The head is the cable-end length of a sealed sensor housing (IP65) that hangs on the front of an air cylinder; the longer length that it joins is cut from the same section. Positions are x from the joint, y forward from the cylinder's face and z up from the housing's underside. Inside lie a circuit board 24.4 x 1.6 mm, middle y = 17.65, underside z = 5.6, reaching x = 57.5, and a 4 mm tube at (18, 15.4), both slid in from the cable end. That end takes a cover on M2.5 screws at y = 5 and 27, z = 2.8 and 17.2; the joint has 2 mm dowels at (5, 17.2) and (27, 2.8). Conductive glue seals the joint and earths the longer length; a spring on the board earths the head, pressing up on the lip of the tube's channel at x = 12, y = 20.5. A hook 3 mm thick, z = 5.8 to 15.2, holds the housing at x = 46, locked by an M3 screw from below at y = 2.5. Two 2.5 mm light pipes show in front at x = 13.5 and 18.5, z = 10.5; a magnet's holder travels above at z = 21.5. Yearly need: 1,000.

Board, tube and hook all want guides that run lengthwise, so the section does the work: a 6063-T6 profile, 32 x 20 mm, sawn to 59.5 mm, drilled and anodised. The anodic coat insulates, so before gluing the joint's face is ground bare, and the channel's lip under the spring is scraped bare for 15 mm from the joint. At 20 mm high it clears the magnet's holder by 1.5 mm.

Grooves in the side walls hold the board by 0.85 mm at each edge. From the roof hangs a channel of 4.4 mm with a 3 mm mouth, so the 4 mm tube slides in but can't drop out. The back has a groove shaped to the hook, with 1.4 mm of room below it for lifting the housing on.

Four bosses of 2.8 mm radius in the corners take the cover's threads, 7.5 mm deep, at one end and the dowels at the other. One dowel hole is 2.05 mm and locates; the other is 2.3 mm and only stops rotation. The light pipes' holes are 0.1 mm over size, for bonding.

The part in CadQuery (millimetres):

```python
"""Encoder head. The joint lies at x = 119, the cylinder's face at y = -22 with forward toward -y, and the housing's underside at z = 5."""

from math import radians, tan
import cadquery as cq

SIDES = (-1, 1)
M2_5 = (2.5, 0.45, 2.05)
M3 = (3, 0.5, 2.5)
BARREL_W = 44
GROOVE_Z = 15
ENCODER_X = (119, 178.5)  # seam, cable end
ENCODER_BACK, ENCODER_EDGE, ENCODER_FRONT, ENCODER_H, ENCODER_WALL = -BARREL_W / 2, -52, -54, 20, 2
ENCODER_LOW, ENCODER_TOP = GROOVE_Z - ENCODER_H / 2, GROOVE_Z + ENCODER_H / 2
SCORE_Y, SCORE_DEEP = -38, 0.3  # the line along the housing's top
LID_THREAD_DEEP = 7.5
LID_SCREWS = [(y, GROOVE_Z + s * 7.2) for y in (-27, -49) for s in SIDES]
ROOM_Y, SCREW_BOSS_R, DOWEL = (-51, -28.3), 2.8, (2, 10)
SEAM_HOLES = (DOWEL[0] + 0.05, DOWEL[0] + 0.3)  # free in the head
HOOK_X = 165
HOOK_T = 3
HOOK_H = 8.4
HOOK_RISE = 1
HOOK_SCREW_Y = -24.5
HOOK_THREAD_DEEP = 6.5
GUIDE_AT = (-40, 20.4)
CHANNEL_D = 4.4
CHANNEL_MOUTH = 3
BOARD_W = 24.4
BOARD_T = 1.6
BOARD_Z = 10.6
BOARD_Y, BOARD_TOP = sum(ROOM_Y) / 2, BOARD_Z + BOARD_T
BOARD_AIR = 0.5  # between the board's underside and the housing's screw bosses
LAMP_X = (132.5, 137.5)
LAMP_Z = 15.5
LAMP_D = 2.5

LENGTH = ENCODER_X[1] - ENCODER_X[0]


def section():
    """The plane of the housing's profile, at the seam: u along y, v along z."""
    return cq.Workplane("YZ", origin=(ENCODER_X[0], 0, 0))


def prism(points):
    """A bar of the housing's length through (y, z) corners."""
    return section().polyline(points).close().extrude(LENGTH)


def box(y0, y1, z0, z1):
    return section().moveTo((y0 + y1) / 2, (z0 + z1) / 2).rect(y1 - y0, z1 - z0).extrude(LENGTH)


def drilled(d, deep, point=140):
    """A drill's cut from z = 0 downward, with its point."""
    tip = d / 2 / tan(radians(point / 2))
    return (
        cq.Workplane("XZ")
        .polyline([(0, 0), (d / 2, 0), (d / 2, -deep), (0, -deep - tip)])
        .close()
        .revolve(360, (0, 0, 0), (0, 1, 0))
    )


def drill_depth(thread, deep):
    return deep + 3 * thread[1]


def tapped(thread, deep, point=140):
    """A blind tapped hole from z = 0 downward."""
    return drilled(thread[2], drill_depth(thread, deep), point).union(
        cq.Workplane("XY").circle(thread[0] / 2).extrude(-deep)
    )


def facing(point, way):
    """The place whose z axis points that way."""
    return cq.Plane(origin=point, xDir=(0, 1, 0) if way[0] else (1, 0, 0), normal=way).location


def encoder_outline():
    body = (
        section()
        .moveTo(ENCODER_EDGE, ENCODER_LOW)
        .lineTo(ENCODER_BACK, ENCODER_LOW)
        .lineTo(ENCODER_BACK, ENCODER_TOP)
        .lineTo(ENCODER_EDGE, ENCODER_TOP)
        .threePointArc((ENCODER_FRONT, GROOVE_Z), (ENCODER_EDGE, ENCODER_LOW))
        .close()
        .extrude(LENGTH)
    )
    body = body.edges("|X").edges(">Y").fillet(1.5)
    return body.edges("|X").edges("<Y").fillet(2)


def hook_section(play=0.0, drop=0.0):
    """The bracket on which the encoder hangs: the slope of its lip draws the housing against the barrel."""
    tip, top = ENCODER_BACK - HOOK_T, GROOVE_Z + HOOK_H / 2
    return prism([
        (ENCODER_BACK, top - HOOK_H - drop),
        (ENCODER_BACK, top),
        (tip + 0.4 + HOOK_RISE, top),
        (tip + 0.4, top + HOOK_RISE),
        (tip - play, top + HOOK_RISE),
        (tip - play, top - HOOK_H - drop),
    ])


def encoder_room():
    """The housing's void between its screw bosses."""
    bosses = section().pushPoints(LID_SCREWS).circle(SCREW_BOSS_R).extrude(LENGTH)
    return box(*ROOM_Y, ENCODER_LOW + ENCODER_WALL, ENCODER_TOP - ENCODER_WALL).cut(bosses)


# the profile
y, z = GUIDE_AT
head = (
    encoder_outline()
    .cut(prism([
        (SCORE_Y, ENCODER_TOP - SCORE_DEEP),
        *[(SCORE_Y + s * 2 * SCORE_DEEP, ENCODER_TOP + SCORE_DEEP) for s in SIDES],
    ]))
    .cut(hook_section(0.3, HOOK_RISE + 0.4))
    .cut(encoder_room())
    .cut(box(*ROOM_Y, BOARD_Z - BOARD_AIR, BOARD_TOP))  # only the board's bare edges touch the housing
    .cut(box(BOARD_Y - BOARD_W / 2 - 0.15, BOARD_Y + BOARD_W / 2 + 0.15, BOARD_Z, BOARD_TOP + 0.25))
    .union(box(y - 3.5, y + 3.5, z - 2.6, ENCODER_TOP - 0.5).edges("|X").fillet(1))  # channel for the waveguide's tube
    .cut(section().moveTo(y, z).circle(CHANNEL_D / 2).extrude(LENGTH))
    .cut(box(y - CHANNEL_MOUTH / 2, y + CHANNEL_MOUTH / 2, z - 4, z))
)

# threads for a cover at one end, dowel holes at the other
seam, lid = ENCODER_X
lid_hole = tapped(M2_5, LID_THREAD_DEEP, point=118).val()
for at in LID_SCREWS:
    head = head.cut(lid_hole.moved(facing((lid, *at), (1, 0, 0))))
for at, d in zip(LID_SCREWS[1:3], SEAM_HOLES):
    head = head.cut(drilled(d, DOWEL[1] / 2 + 1, 118).val().moved(facing((seam, *at), (-1, 0, 0))))

hook_hole = tapped(M3, HOOK_THREAD_DEEP, point=118).val()
head = head.cut(hook_hole.moved(facing((HOOK_X, HOOK_SCREW_Y, ENCODER_LOW), (0, 0, -1))))

for x in LAMP_X:
    head = head.cut(
        cq.Workplane("XZ", origin=(x, ENCODER_FRONT, LAMP_Z)).circle(LAMP_D / 2 + 0.05).extrude(-4)
    )

result = head
```
